The operator cleans a strainer in the bottom of a drone's spray tank every day. This cap closes the tank's drain neck, holds the strainer and passes the liquid on to the pump hose.

Datum: the lower end of the neck, on its axis.

- Neck: M45 x 2 male thread. Its flange lies 15 mm above the datum.
- Strainer: its rubber rim, 44 mm across and 2 mm thick, seals between the neck's end and the cap.
- Hose fitting: G1/4 male stud, 7 mm long, entering from below. Its sealing ring needs a flat face.
- Opened and closed by hand, in wet gloves.
- Pressure is only the head of liquid in the tank, about 0.03 bar.
- Contact with crop chemicals; knocks when set down.
- Yearly need: 200.

The cap is a small round part with two threads and almost no pressure, handled daily. Acetal cuts clean threads, runs smoothly on a plastic neck and does not corrode. At 200 a year I turn it and mill only the grip.

The floor is 8 mm thick, which takes the whole 7 mm stud in its G1/4 thread and leaves a flat face outside for the sealing ring. Inside, the same floor presses the strainer's rim against the neck.

Above the floor comes a 4 mm relief, 46 mm across, where the threading tool runs out; then M45 x 2 to the mouth. The total height of 24 mm stops 1 mm short of the neck's flange, so the rim seals before the cap bottoms.

The outside is 62 mm, with eight flutes 3 mm deep for wet gloves. Beneath them at least 5 mm of wall remains.

CAD program (CadQuery, mm):

```python
"""Outlet cap. z = 0 is its underside, 10 mm below the neck's lower end."""

import cadquery as cq

LEAD_IN = 0.5
FLUTE_D = 12
DRAIN_D = 45
PORT_THREAD = 13.16
OUTLET_D, OUTLET_FLOOR, OUTLET_H = 62, 8, 24
OUTLET_FLUTES, OUTLET_FLUTE_R = 8, 34  # a grip for wet gloves, 3 deep


def section(outside, inside):
    """Half the section of a turned piece; inside is an outline."""
    points = outside + inside[::-1]
    return cq.Workplane("XZ").polyline([(d / 2, at) for at, d in points]).close()


OUTLET_OUTSIDE = [(0, OUTLET_D - 6), (3, OUTLET_D), (OUTLET_H - 1, OUTLET_D), (OUTLET_H, OUTLET_D - 2)]
OUTLET_RELIEF = (OUTLET_FLOOR, OUTLET_FLOOR + 4, DRAIN_D + 1)
OUTLET_INSIDE = [(0, PORT_THREAD), (OUTLET_FLOOR, PORT_THREAD), (OUTLET_FLOOR, OUTLET_RELIEF[2]), OUTLET_RELIEF[1:], (OUTLET_RELIEF[1], DRAIN_D),
                 (OUTLET_H - LEAD_IN, DRAIN_D), (OUTLET_H, DRAIN_D + 1)]

flutes = (
    cq.Workplane("XY")
    .workplane(offset=-1)
    .polarArray(OUTLET_FLUTE_R, 0, 360, OUTLET_FLUTES)
    .circle(FLUTE_D / 2)
    .extrude(OUTLET_H + 2)
)
cap = section(OUTLET_OUTSIDE, OUTLET_INSIDE).revolve(360, (0, 0, 0), (0, 1, 0)).cut(flutes)

result = cap
```
